Six power transistors of a servo drive must give their heat to an aluminium cover, and this part bridges the gap between them. The transistors are 3.3 mm square with their tops in one plane, at x -8, 0 and 8 and y ±2.2 mm from the pad's centre, and the cover's flat floor lies 1.1 mm above them. The pad is placed in the cover first, must not fall out as the cover is turned over and fitted, and may not press hard on the soldered parts; the cover reaches 80 °C, and 12,000 pads are used a year.

Heights of solder, board and casting all vary, so the gap needs a soft filler, not a rigid spacer. Ceramic-filled silicone sheet of 3 W/m K, 1.5 mm thick, is squeezed by 27% to 1.1 mm. That keeps contact on all six parts without much force, and the sheet's own tack holds it in the cover.

The transistors span 19.3 x 7.7 mm. At 22 x 10 mm the pad overlaps them by 1.35 and 1.15 mm, which allows for hand placing.

Counting only the six tops, 65 mm² in all, the resistance is 0.0011 / (3 x 65e-6) = 5.6 K/W.

A plain rectangle is cut from sheet with a steel-rule die. Its corners are rounded by 1 mm, so they don't lift when the backing is peeled off.

The model, in CadQuery:

```python
"""Thermal pad."""

import cadquery as cq

THERMAL_PAD = (22, 10, 1.5)  # soft gap filler, squeezed to 1.1 between the transistors and the cover's floor

w, h, thickness = THERMAL_PAD

pad = (
    cq.Workplane("XY")
    .box(w, h, thickness, centered=(True, True, False))
    .edges("|Z")
    .fillet(1)
)

result = pad
```
